Each arm of a toy boxer is carried by a 2 mm spring-steel wire that turns to and fro in brass eyelets. The wire must not slide endways through them. A lever hub on the wire stops it one way; we need a stop for the other way, next to the inner face of an eyelet.

- The wire is plain and round there, with no groove or shoulder.
- The eyelet's inner face is a ring, 4 mm in outside diameter on one arm and 4.5 mm on the other, and the stop rubs on it about once a second.
- If a child lifts the toy by the fist, the stop takes up to 7 N along the wire.
- In assembly the wire is pushed blind through the stop.
- The closer pair of eyelets leaves 8.8 mm of wire between them.

Two go in each toy, which makes 100,000 a year.

With no groove in the wire, the stop has to grip by itself. A brass ring can be slid into place and crimped, and C260 is soft enough to be squeezed on the hard wire without cracking.

The ring is 5 mm across, so that even its chamfered end, with a face of 4.4 mm, covers nearly all of the larger eyelet's ring. It is 3 mm long, which gives the crimping tool something to hold and leaves plenty of the 8.8 mm free. The wall, of about 1.5 mm, closes on the wire when squeezed and then stays closed; 7 N is a small load for such a grip.

The bore is reamed to 2.03 mm, so that the wire slides through. A 0.3 mm countersink at one end guides it in, and the other end has a 0.3 mm chamfer on the outside. At 100,000 a year the blanks are headed from wire, then drilled and reamed.

The part in CadQuery (millimetres):

```python
"""Collar."""

import cadquery as cq

SLIP_BORE = 2.03
LEAD_IN = 0.3
COLLAR_D, COLLAR_L, COLLAR_CHAMFER = 5, 3, 0.3


def bush_bore(d):
    """From z = 0 upward, with its lead-in; the shaft comes from that side."""
    return (
        cq.Workplane("XZ")
        .polyline([(0, 0), (d / 2 + LEAD_IN, 0), (d / 2, LEAD_IN), (d / 2, 12), (0, 12)])
        .close()
        .revolve(360, (0, 0), (0, 1))
    )


d = COLLAR_D
bore = SLIP_BORE

collar = (
    cq.Workplane("XY")
    .circle(d / 2)
    .extrude(COLLAR_L)
    .faces(">Z")
    .edges()
    .chamfer(COLLAR_CHAMFER)
    .cut(bush_bore(bore))
)

result = collar
```
